This is the tail weight of a slewing machine body, 200 a year. It should bring at least 50 kg as far back as possible, and it is also the body's rear bumper. Datum: the slew axis and the top of the 15 mm deck; rear is negative.

- Deck: four M12 screws from below, 600 mm behind the axis, at ±80 and ±240 mm across.
- Side skirts: outer faces at ±403 mm, ending at -480 mm.
- Hood: begins 246 mm above the deck.
- Air grille in the hood: ±187 mm wide, reaching down to 116 mm.
- Oil cooler inside: ±190 mm wide, back to -633 mm, from 121 mm up.
- Standing on the deck inside: the cooler's frame, ±200 mm wide at its foot and back to -575 mm, a round cable mast, 60 mm across, 300 mm to the right of the axis and 539 mm behind it, and the valve block, 190 to 320 mm to the left of the axis and back to -546 mm.
- Swing: nothing beyond 765 mm radius.
- Warning lamp on the rear: two M6 screws at ±85 mm, 79 mm up, with a cable passage between.

Expect knocks against walls.

Dense, thick and curved round a cooler: that is a casting. I choose ductile iron in sand, since it dents where grey iron might crack, and 200 a year pays for a pattern.

The weight is a U in plan, 806 mm wide and reaching to -678 mm. The rear corners are cut back 85 × 80 mm, which keeps them at about 748 mm radius. Walls are about 42 mm thick at the foot and 29 mm at the top. A floor rail under them takes the four M12 threads, drilled 28 mm deep. A notch in the rear wall lets the grille come down. The volume is about 8.4 dm³, or 60 kg.

The outer faces lean in 5 mm above a parting line 39 mm up, and slope in at 45° below it. The inner faces taper too, so the pattern draws. Four shallow round pockets are machined in sides and rear, along with the lamp's holes.

The model, in CadQuery:

```python
"""Counterweight. The origin is on the slew axis at the ground, 506 mm below the deck's top; rear is -Y."""

import math
import cadquery as cq

SEAM = 2  # between covers
DECK_TOP = 506
BODY_REAR = -675
WAIST_Z = 750
SILL_Z = 620
CHINE_Z = 545
SKIRT_HALF = 403
REAR_SEAM = -480
CORNER_X = 85
CORNER_Y = 80
COVER_T = 3
GRILLE_HALF = 187
WEIGHT_BOLTS = [(x, -600) for x in (-240, -80, 80, 240)]
WEIGHT_DRAFT = 5
BEACON_Z = 585
BEACON_SCREWS = [(-85, 0), (85, 0)]
SIDE_POCKET, REAR_POCKET, POCKET_D, POCKET_MOUTH, POCKET_DEPTH = (-517, 660), (255, 680), 25, 40, 22


def heading(a, b):
    return math.degrees(math.atan2(b[1] - a[1], b[0] - a[0]))


def on_link(origin, angle, point):
    c, s = math.cos(math.radians(angle)), math.sin(math.radians(angle))
    return origin[0] + point[0] * c - point[1] * s, origin[1] + point[0] * s + point[1] * c


def outline(work, *corners):
    """A closed wire through corners (x, y) and rounded corners (x, y, radius)."""
    points = [cq.Vector(c[0], c[1], 0) for c in corners]
    for k, (corner, p) in enumerate(zip(corners, points)):
        start = p
        if len(corner) == 3:
            r = corner[2]
            before = (points[k - 1] - p).normalized()
            after = (points[(k + 1) % len(points)] - p).normalized()
            half = before.getAngle(after) / 2
            back = r / math.tan(half)
            start, end = p + before * back, p + after * back
            middle = p + (before + after).normalized() * (r / math.sin(half) - r)
        work = work.lineTo(start.x, start.y) if k else work.moveTo(start.x, start.y)
        if len(corner) == 3:
            work = work.threePointArc((middle.x, middle.y), (end.x, end.y))
    return work.close()


def beside(path, t):
    """The path that runs t to the left of this one."""
    ways = [heading(a, b) for a, b in zip(path, path[1:])]
    turns = [0, *((b - a + 180) % 360 - 180 for a, b in zip(ways, ways[1:])), 0]
    return [on_link(p, way, (-t * math.tan(math.radians(turn / 2)), t)) for p, way, turn in zip(path, ways[:1] + ways, turns)]


def level(z):
    return cq.Workplane("XY", origin=(0, 0, z))


def panel(z, x0, x1, y0, y1, r):
    return outline(level(z), (x0, y0, r), (x1, y0, r), (x1, y1, r), (x0, y1, r)).val()


UNDERCUT = CHINE_Z - DECK_TOP
WEIGHT_SIDE = cq.Plane((SKIRT_HALF, 0, CHINE_Z), (0, 1, 0), (WAIST_Z - CHINE_Z, 0, WEIGHT_DRAFT))
WEIGHT_REAR = cq.Plane((0, BODY_REAR - COVER_T, CHINE_Z), (1, 0, 0), (0, CHINE_Z - WAIST_Z, WEIGHT_DRAFT))
POCKETS = [(face.toWorldCoords((u, z - CHINE_Z, 0)), face.zDir) for face, (u, z) in ((WEIGHT_SIDE, SIDE_POCKET), (WEIGHT_REAR, REAR_POCKET))]
POCKET_SEATS = [cq.Plane((s * at.x, at.y, at.z), normal=(s * way.x, way.y, way.z)) for at, way in POCKETS for s in (-1, 1)]


def both_sides(points):
    return [*points, *[(-p[0], *p[1:]) for p in points[::-1]]]


def counterweight_casting():
    def plan(z, by, front, r=14):
        rear = BODY_REAR - COVER_T
        path = beside([(0, rear), (SKIRT_HALF - CORNER_X, rear), (SKIRT_HALF, rear + CORNER_Y), (SKIRT_HALF, front)], by)
        return outline(level(z), *both_sides([(*path[1], r), (*path[2], r), (*path[3], 4)])).val()

    front = REAR_SEAM - SEAM
    room = cq.Workplane(obj=cq.Solid.makeLoft([plan(CHINE_Z + 4, 42, 0, 25), plan(WAIST_Z + 1, 34, 0, 25)]))
    room = room.faces("<Z").edges().fillet(3.5)
    body = cq.Solid.makeLoft(
        [plan(DECK_TOP, UNDERCUT, front - 1), plan(CHINE_Z, 0, front), plan(WAIST_Z, WEIGHT_DRAFT, front - WEIGHT_DRAFT)],
        True,
    )
    opening = cq.Solid.makeLoft(
        [panel(z, -336 - draft, 336 + draft, -580 - draft, 0, 30) for z, draft in ((DECK_TOP, 2), (CHINE_Z, 0), (CHINE_Z + 5, 0.3))],
        True,
    )
    window = outline(
        cq.Workplane("XZ", origin=(0, -600, 0)),
        *both_sides([(GRILLE_HALF + 1, SILL_Z, 3), (GRILLE_HALF + 5, WAIST_Z + 1)]),
    ).extrude(100)
    return cq.Workplane(obj=body).cut(room).cut(cq.Workplane(obj=opening)).cut(window)


r, mouth = POCKET_D / 2, POCKET_MOUTH / 2
pocket = (
    cq.Workplane("XZ")
    .polyline([(0, -POCKET_DEPTH), (r, -POCKET_DEPTH), (r, r - mouth), (mouth + 1, 1), (0, 1)])
    .close()
    .revolve(360, (0, 0, 0), (0, 1, 0))
)

weight = counterweight_casting()
weight = weight.cut(level(DECK_TOP).pushPoints(WEIGHT_BOLTS).circle(12 / 2).extrude(28))
for seat in POCKET_SEATS:
    weight = weight.cut(cq.Workplane(obj=pocket.val().moved(seat.location)))

beacon = cq.Workplane(WEIGHT_REAR).workplane(offset=1).center(0, BEACON_Z - CHINE_Z)
screws = beacon.pushPoints(BEACON_SCREWS).circle(6 / 2).extrude(-17)
cable = beacon.pushPoints([(0, 0)]).circle(14 / 2).extrude(-46)

result = weight.cut(screws).cut(cable)
```
